Background: a radio sits under the steel deck of a small indoor vehicle, so the deck has an opening 180 x 96 mm. We need its cover, 200 a year.

Requirements, measured from the opening's centre:
- let the radio signal through and hide what is below;
- carry a status lamp in the middle: 22 mm barrel in a standard 22.3 mm hole, clamped by a nut, with a base 62 mm across;
- fasten to M3 threads in the deck at ±101 mm across and ±57 mm fore and aft;
- don't overhang the stop-button recesses, which begin 110 mm to each side, the screen opening 68 mm ahead or the step 73 mm behind;
- survive a dropped tool or a leaning hand, and a 30 °C swing in temperature.

Metal would block the radio, so the cover is plastic. I choose smoked polycarbonate: it hides the wiring and, unlike acrylic, doesn't crack readily at a screw hole when something falls on it. It is routed from 3 mm sheet, with no mould to pay for; a laser would char polycarbonate of this thickness.

At 218 x 132 mm it laps the opening by 19 mm at the sides and 18 mm at front and rear. The sides end 1 mm short of the stop-button recesses, and the screw holes sit 8 mm in from the side edges and 9 mm from the front and rear ones. The corners have a 4 mm radius.

Polycarbonate grows more than the steel under it, by about 202 mm x 0.00006 x 30 = 0.36 mm between the outer screws. The M3 holes are therefore 3.8 mm, so the sheet can move without bowing. But that play also lets the panel shift 0.4 mm to either side. At 220 mm wide it would reach the recesses' edges and could overhang one by that 0.4 mm; 218 mm leaves at least 0.6 mm clear at each side. The hole in the middle is 22.3 mm, for the lamp.

CAD program (OpenSCAD, mm):

```openscad
// Dark panel. The opening's centre is at x = 0, y = 431 (panel_y); y runs rearward, and the underside lies on the deck at z = 0.

$fn = 96;

panel_y = 431;
panel = [218, 132];  // clear of the stop-button recesses, also when it shifts on its screws
panel_t = 3;
panel_r = 4;
panel_screws = [for (x = [-101, 101], y = [-57, 57]) [x, panel_y + y]];
button_hole = 22.3;
clear_hole = 3.4;  // M3, ISO 273
eps = 0.01;

// Holes through a plate that lies on z = 0.
module cut_through(spots, d, t) {
    for (spot = spots)
        translate([spot[0], spot[1], -eps])
            cylinder(d = d, h = t + 2 * eps);
}

difference() {
    translate([0, panel_y, 0])
        linear_extrude(panel_t)
            offset(r = panel_r)
                square([panel[0] - 2 * panel_r, panel[1] - 2 * panel_r], center = true);
    cut_through([[0, panel_y]], button_hole, panel_t);
    cut_through(panel_screws, clear_hole + 0.4, panel_t);
}
```
